Each drive wheel of a small robot is clamped along its shaft by an end screw, and something must pass that clamp force from the wheel's hub to the shaft's shoulder. That is your part. Measure from the middle of the gearbox. The shaft is 12.7 mm in diameter from its shoulder outward; the shoulder is 15 mm in diameter and faces out at 28.5 mm. The hub's inner end, 28.5 mm in diameter, lies at 58 mm. The wheel's own bore, 28.6 mm, begins at 49.3 mm and turns with the shaft. The gearbox cover ends at 28 mm and stands still. The key starts at 61.5 mm. Clamp force is up to 4 kN. Indoor use, four pieces a year.

The length is the gap: 58 − 28.5 = 29.5 mm. The ends must be square, because they set how true the wheel sits, so the sleeve is turned from 6061-T6 bar.

The bore is 13.0 mm, 0.3 over the shaft, so it slides on by hand. It needs no keyway, since the key begins 3.5 mm further out.

The shoulder is the tight spot. Between 13 and 15 mm it offers 44 mm² of contact, and 4 kN gives 91 MPa, well within the alloy's strength.

The outside is 22 mm. The last 8.7 mm lies inside the wheel's bore and clears it by 3.3 mm all round. Both outer edges have a 0.5 mm chamfer.

The model, in build123d:

```python
"""Wheel spacer. Its origin lies on the shaft's shoulder, 28.5 from the middle of the gearbox, and z points out toward the hub."""

from math import dist
from build123d import *

LEAD_IN = 0.5
WHEEL_OFF = 62
WHEEL_FACE = 19
DRIVE_SHAFT = 12.7
SHAFT_SHOULDER = 28.5
HUB_PILOT = 23
SPACER_D, SPACER_L = 22, WHEEL_OFF + WHEEL_FACE - HUB_PILOT - SHAFT_SHOULDER


def outline(points, plane=Plane.XY):
    """A sketch through (u, v) corners; a third number rounds that corner."""
    with BuildSketch(plane) as sketch:
        corners = [p[:2] for p in points]
        area = sum(a[0] * b[1] - a[1] * b[0] for a, b in zip(corners, corners[1:] + corners[:1]))
        Polygon(*(corners if area > 0 else corners[::-1]), align=None)
        for u, v, r in (p for p in points if len(p) > 2):
            fillet(min(sketch.vertices(), key=lambda c: dist((c.X, c.Y), (u, v))), r)
    return sketch.sketch


def turned(points, mode=Mode.ADD):
    """The body that this (radius, z) profile sweeps about z."""
    revolve(outline(points, Plane.XZ), Axis.Z, mode=mode)


def plain(d, length):
    return [(d / 2 - LEAD_IN, 0), (d / 2, LEAD_IN), (d / 2, length - LEAD_IN), (d / 2 - LEAD_IN, length)]


SPACER_PROFILE, SPACER_BORE = plain(SPACER_D, SPACER_L), DRIVE_SHAFT + 0.3


def solid(profile):
    """A turned profile closed along its axis."""
    return [(0, profile[0][1]), *profile, (0, profile[-1][1])]


with BuildPart() as part:
    turned(solid(SPACER_PROFILE))
    Hole(SPACER_BORE / 2)

result = part.part
```
